Two rubber cable seals sit on the end face of a terminal box, and a flat plate presses them from outside. Design the piece that surrounds them. The datum is midway between the two M4 screws, 45 apart, seen from outside.

- Seals, 4.2 thick when free: one of 19.5 diameter, 8.3 to the right and 0.75 up; one of 13 diameter, 11.6 to the left and 1 down. Their rims widen by 0.4 in diameter toward the outside.
- With the plate drawn home, each seal is to be squeezed by about a sixth, and may give way only toward its cable.
- The box's end face is 56 wide, from 13.8 below the datum to 12.5 above. The end of a gasket shows 9 to 10.2 below and is to be covered.
- Water jets, oil.
- 6,000 a year.

Rubber does not shrink when pressed; it moves. To send it inward, the seals need a rigid wall all round, and the plate needs a firm stop. A plain block does both.

Its thickness sets the squeeze: 3.5 mm against 4.2 is 0.7 mm, a sixth. The pockets are 19.6 and 13.1 mm across, 0.1 over the seals, and widen outward by 0.4 mm like their rims. That taper also frees the die's cores.

The outline follows the box's end at 55.6 x 26.3 mm, with 4 mm corners. It reaches down over the gasket's end. The screw holes are 4.5 mm, with about 1.8 mm of metal left to the nearest pocket.

I choose A380, pressure die-cast and parted at the inner face. The edges lean by 3°, and nothing needs machining, only tumbling.

The model, in CadQuery:

```python
"""Gland block. Holds the two cable seals all round, so that they can give only inward."""

import cadquery as cq

BOX_W = 56
GASKET_SET = 1.2
SILL_H = 3.6
LID_H = 21.5
BLOCK_T = 3.5
ENTRY_R = 4
ENTRY_Z, ENTRY_SCREW_Y = 9, 22.5  # the screws' height over the gasket's upper face, from which the ports' z counts too, and their distance from the middle
POWER_PORT = dict(y=-8.3, z=9.75, d=15.5, seal=19.5, pierced=11)  # for a screened cable of 12 to 15, 4 x 2.5 mm2 and two pairs
FEEDBACK_PORT = dict(y=11.6, z=8, d=9, seal=13, pierced=6)  # for a screened cable of 7 to 8.8
PORTS = (POWER_PORT, FEEDBACK_PORT)
POCKET_TAPER = 0.2
CLEARANCE = {3: 3.4, 4: 4.5, 5: 5.5}


def entry_outline():
    """The block seen from outside; x to the right, y up, from midway between the screws."""
    low, high = -ENTRY_Z - GASKET_SET - SILL_H, LID_H - ENTRY_Z
    return (
        cq.Sketch()
        .push([(0, (low + high) / 2)])
        .rect(BOX_W - 0.4, high - low)
        .reset()
        .vertices()
        .fillet(ENTRY_R)
    )


thickness = BLOCK_T
bores = [port["seal"] + 0.1 for port in PORTS]

holes = [*[(-port["y"], port["z"] - ENTRY_Z, d) for port, d in zip(PORTS, bores)], *[(side * ENTRY_SCREW_Y, 0, CLEARANCE[4]) for side in (1, -1)]]
piece = cq.Workplane("XY").placeSketch(entry_outline()).extrude(thickness, taper=3)
for x, y, d in holes:
    piece = piece.cut(cq.Solid.makeCone(d / 2, d / 2 + POCKET_TAPER, thickness, pnt=cq.Vector(x, y, 0)))

result = piece
```
